On the nose of a toy rover, one small piece stands upright behind the front panel and ties its parts together. A child sees its back from the driver's seat.
- Datum: the centre of its flat front face.
- Four studs, 4.9 mm across and 1.7 mm high, stand on an 8.0 mm square about the centre. The lower two enter a 2 x 2 plate; the upper two enter a pair of curved covers, each one stud wide. All of these seat on the flat face.
- Another plate begins 8.1 mm below the centre and must not be touched.
- The back mates with nothing. It should look finished and have no sharp corners.
- It is pressed together by hand, indoors.
- One per rover, 20,000 a year.

Nothing plugs into the back, so this piece needs no sockets and can be solid. I make it a disc of 7.9 mm radius, which leaves 0.2 mm to the plate below.

The back is a shallow dome, 2.2 mm thick in the middle and 0.9 mm at the rim. It gives the driver's side a smooth face.

The studs' outer edges would reach 8.1 mm from the centre, beyond the disc, so they are trimmed to its radius. The grip lies mostly on the rest of their circumference. A 0.3 mm bevel on each stud leads it into its socket.

It is injection moulded in ABS, which is stiff enough to keep the stud fit. The mould parts at the flat stud face: studs in one half, dome in the other, and no slides. The gate sits on a free side of the rim, away from every mating face.

The part in FreeCAD (millimetres):

```python
"""Round plate. A 2 x 2 disc with a domed back, drawn lying down: the flat face is at z = 0, and the studs, which point forward on the rover, point up."""

import FreeCAD as App
import Part
from FreeCAD import Vector

PITCH = 8.0
PLAY = 0.1  # a piece stands this far inside its grid cell
STUD_D, STUD_H = 4.9, 1.7
LEAD_IN = 0.3
DISH_H, DISH_RIM = 2.2, 0.9


def span(studs):
    return studs * PITCH - 2 * PLAY


def grid(nx, ny, z=0.0):
    return [Vector((i - (nx - 1) / 2) * PITCH, (j - (ny - 1) / 2) * PITCH, z) for i in range(nx) for j in range(ny)]


def stud():
    r = STUD_D / 2
    shank = Part.makeCylinder(r, STUD_H - LEAD_IN)
    tip = Part.makeCone(r, r - LEAD_IN, LEAD_IN, Vector(0, 0, STUD_H - LEAD_IN))
    return shank.fuse(tip)


r = span(2) / 2

# the studs stop at the rim of the disc
rim = Part.makeCylinder(r, STUD_H)
studs = [stud().translated(p).common(rim) for p in grid(2, 2)]

# the dome is lowest on the axis and meets the rim at -DISH_RIM
rise = DISH_H - DISH_RIM
dome_r = (r**2 + rise**2) / (2 * rise)
dome = Part.makeSphere(dome_r, Vector(0, 0, dome_r - DISH_H))
dish = Part.makeCylinder(r, 2 * DISH_H, Vector(0, 0, -2 * DISH_H)).common(dome)

result = dish.multiFuse(studs).removeSplitter()
Part.show(result)
```
